An electric actuator lifts the mower's head, and it is pinned at both ends. I want the same pin for each.

At either end the actuator's eye is 31.4 wide with a bore of 16.1. It sits between two steel plates, each 6 thick, with 32 between them. At the rear the plates have 16.2 holes. At the front they have slots, 16.3 wide, and the pin travels up to 40 along these whenever the ground lifts the head. The actuator pulls or pushes with up to 8 kN. The pin must stay put under vibration, yet come out on site with simple tools when the actuator is changed. Wet grass, mud and salt from winter roads get everywhere. 400 a year.

I turn a headed pin from C45 bar and zinc plate it. At 16 mm it fits both holes and slots. In double shear 8 kN gives 20 MPa. Bending governs: with the plates' centres 38 apart and the load spread over the eye, 4,000 x 11.15 = 44,600 N mm on 402 mm3 is 111 MPa, which C45 carries well. On each 6 mm plate the pin presses with 42 MPa.

A head of 22 by 4 stops one side. On the other, a groove 12 in diameter and 1.5 wide takes a standard DIN 6799 clip, which levers off with a screwdriver. The grip is 44.3 over plates that measure 44, so the pin isn't squeezed and can move along the slots. Beyond the groove the pin runs on for 4.5 to back the clip, and the last 1 mm of that is chamfered to find the holes.

CAD program (CadQuery, mm):

```python
"""Clevis pin."""

import cadquery as cq

LEAD = 1  # lead-in chamfer of the pin's tip
HEAVY = 6
LEVER_GAP = 32
PIN_D = 16

PIN_GRIP, PIN_HEAD, PIN_GROOVE, PIN_TIP = LEVER_GAP + 2 * HEAVY + 0.3, (22, 4), (12, 1.5), 4.5  # groove for DIN 6799 12

(head_d, head_t), (groove_d, groove_w) = PIN_HEAD, PIN_GROOVE
end = PIN_GRIP + groove_w + PIN_TIP

result = (
    cq.Workplane("XY")
    .circle(head_d / 2)
    .extrude(-head_t)
    .union(cq.Workplane("XY").circle(PIN_D / 2).extrude(end).faces(">Z").chamfer(LEAD))
    .cut(cq.Workplane("XY", origin=(0, 0, PIN_GRIP)).circle(PIN_D / 2 + 1).circle(groove_d / 2).extrude(groove_w))
)
```
